Function: guide a mower's blade-motor cup as it slides 35 mm up and down, and hold the top ends of its two springs.

Heights are above the lawn, plan positions from the blade axis. The cup is 64.0 mm across; its top moves between 150 and 185. Lugs 8 mm wide stick out of it and end in round pads, 14.4 mm across, at x ±43. Their tops move between 110.5 and 145.5, where the upper end must stop them. On each lug stands a spring, 14 mm outside, which needs its upper seat at 177. Together the springs push up with 25 N at most. Behind the cup is a 12 mm wide rack that rises to 154. A locking disc (the program's cam), 39 mm across, reaches it from the rear at height 112 to 116.4 and comes to 33.5 mm from the blade axis.

The chassis offers a 71.8 mm opening in its floor (104 to 106.5) and four screw bosses at (±40, ±26), topped at 119, with 3.2 mm pilots. A circuit board lies above at 186.6. Blade tips run at 90 mm radius and should not wander by more than 1 mm.

A long guide with little play keeps the tips steady. The bore is 64.3 mm and runs from 86.5, below the floor, to 185. At the lowest position it holds 63 mm of the cup, so the tips can rise or drop 0.3 / 63 x 90 = 0.4 mm. They then run at height 25, 61.5 mm below the bore, so the same tilt also moves them sideways by 0.15 + 0.3 / 63 x 61.5 = 0.4 mm. Together that is 0.6 mm, within the 1 mm allowed.

Moulded acetal slides without grease, but a core this long needs draft. At 0.6° the radius changes by 1 mm over the length, far more than the play allows. So only eight narrow ribs touch the cup, and a round broach shaves them parallel after moulding. Grit can also fall between them.

Two chimneys of 15 mm bore enclose the springs and close at 177. Slots 8.5 mm wide let the lugs through and end at 145.5 as the upper stop. A wider slot behind clears rack and disc. Everything opens downward, so one core forms it all and the sleeve drops over cup and springs. Flanges 2.5 mm thick take the four screws.

CAD program (CadQuery, mm):

```python
"""Guide sleeve."""

import math
import cadquery as cq

WALL = 2.5
DRAFT = math.tan(math.radians(0.6))  # least taper of a moulded face, mm a mm
LARGE_CLEAR = 4.5
FLOOR_Z = 104
CUT_Z, CUT_LOW, CUT_HIGH, CUT_STEP = 35, 25, 60, 5
RISE, FALL = CUT_HIGH - CUT_Z, CUT_Z - CUT_LOW
CUP_R = 32
CUP_TOP = 160
SPRING_X = 43
LUG_T = 4
WEB_W = 8
CHIMNEY_D = 15
CHIMNEY_Z = 177
LUG_Z = FLOOR_Z + WALL + FALL
SLEEVE_R, SLEEVE_FOOT, SLEEVE_SEAT, SLEEVE_TOP, SLEEVE_PLAY = 36, 86.5, 119, CUP_TOP + RISE, 0.3  # it guides 63 mm of the cup at the lowest cut and 98 at the highest
SLEEVE_SCREWS = (80, 52)
CAM_R = 19.5
CAM_Z = 112
CAM_T = 4.4


def pin(points, root, tip, d):
    """A moulded boss or core pin: d across at its tip, and drafted toward its root."""
    height = tip - root
    return (
        cq.Workplane("XY", origin=(0, 0, root))
        .pushPoints(points)
        .circle(d / 2 + DRAFT * height)
        .extrude(height, taper=math.degrees(math.atan(DRAFT)))
    )


def rack_teeth():
    """The height of each tooth's tip; the grooves between them are the cutting heights."""
    return [CAM_Z + CAM_T / 2 + CUT_Z - height + CUT_STEP / 2 for height in range(CUT_HIGH + CUT_STEP, CUT_LOW - 1, -CUT_STEP)]


def sleeve_room():
    """The guide sleeve's bore, its chimneys, and its slots for the lugs and for rack and cam: all open downward."""
    foot = SLEEVE_FOOT - 1
    top = LUG_Z + LUG_T + RISE
    grow = 2 * DRAFT * (top - SLEEVE_FOOT)
    lug_slot = (
        cq.Workplane("XY", origin=(0, 0, foot))
        .rect(2 * SLEEVE_R + 4 + grow, WEB_W + 0.5 + grow)
        .workplane(offset=top - foot)
        .rect(2 * SLEEVE_R + 4, WEB_W + 0.5)
        .loft(ruled=True)
    )
    cam_top = rack_teeth()[-1] + CUT_STEP + RISE
    cam_slot = (
        cq.Workplane("XY", origin=(0, SLEEVE_R - 3, foot))
        .rect(CAM_R + 2 * 0.75, 10 + 2 * 0.75)
        .workplane(offset=SLEEVE_SEAT - foot)
        .rect(CAM_R + 2 * 0.35, 10 + 2 * 0.35)
        .workplane(offset=cam_top - SLEEVE_SEAT)
        .rect(CAM_R - 2 * 1.7, 10 - 2 * 1.7)
        .loft(ruled=True)
    )
    return (
        pin([(0, 0)], foot, SLEEVE_TOP + 1, 2 * CUP_R + 1.2)
        .union(pin([(SPRING_X, 0), (-SPRING_X, 0)], SLEEVE_SEAT - 1, CHIMNEY_Z, CHIMNEY_D))
        .union(lug_slot)
        .union(cam_slot)
    )


def sleeve_ribs():
    """The guide sleeve's eight ribs, with their draft and a lead-in at the foot."""
    root, crest = SLEEVE_R - 1.8, CUP_R + SLEEVE_PLAY / 2 - 0.1
    lead, end = crest + 0.7, crest - DRAFT * (SLEEVE_TOP - SLEEVE_FOOT)
    rib = (
        cq.Workplane("XY", origin=(0, 0, SLEEVE_FOOT))
        .moveTo((root + lead) / 2, 0)
        .rect(root - lead, 1.7)
        .workplane(offset=1.2)
        .moveTo((root + crest) / 2, 0)
        .rect(root - crest, 1.8)
        .workplane(offset=SLEEVE_TOP - SLEEVE_FOOT - 1.2)
        .moveTo((root + end) / 2, 0)
        .rect(root - end, 3.8)
        .loft(ruled=True)
    )
    return [rib.rotate((0, 0, 0), (0, 0, 1), 22.5 + 45 * k) for k in range(8)]


def make_guide_sleeve():
    """Goes over the motor's cup and its springs from above; the cup slides on its eight ribs."""
    sleeve = (
        cq.Workplane("XZ")
        .polyline([
            (0, SLEEVE_FOOT),
            (SLEEVE_R - DRAFT * (SLEEVE_SEAT - SLEEVE_FOOT), SLEEVE_FOOT),
            (SLEEVE_R, SLEEVE_SEAT),
            (SLEEVE_R - DRAFT * (SLEEVE_TOP - SLEEVE_SEAT), SLEEVE_TOP),
            (0, SLEEVE_TOP),
        ])
        .close()
        .revolve(360, (0, 0, 0), (0, 1, 0))
    )
    flanges = (
        cq.Sketch()
        .push([(SLEEVE_SCREWS[0] / 2, 0), (-SLEEVE_SCREWS[0] / 2, 0)])
        .rect(27, SLEEVE_SCREWS[1] + 12)
        .reset()
        .vertices()
        .fillet(6)
    )
    seat = cq.Workplane("XY", origin=(0, 0, SLEEVE_SEAT))
    sleeve = sleeve.union(seat.placeSketch(flanges).extrude(WALL, taper=math.degrees(math.atan(0.05 / WALL))))
    sleeve = sleeve.union(pin([(SPRING_X, 0), (-SPRING_X, 0)], SLEEVE_SEAT, CHIMNEY_Z + WALL, CHIMNEY_D + 4))
    sleeve = sleeve.cut(sleeve_room())
    screws = (
        cq.Workplane("XY", origin=(0, 0, SLEEVE_SEAT))
        .rarray(*SLEEVE_SCREWS, 2, 2)
        .circle(LARGE_CLEAR / 2)
        .extrude(WALL)
    )
    sleeve = sleeve.cut(screws)
    for rib in sleeve_ribs():
        sleeve = sleeve.union(rib)
    cup = (
        cq.Workplane("XY", origin=(0, 0, SLEEVE_FOOT))
        .circle(CUP_R + SLEEVE_PLAY / 2)
        .extrude(SLEEVE_TOP - SLEEVE_FOOT)
    )
    return sleeve.cut(cup)  # the ribs are shaved parallel


result = make_guide_sleeve()
```
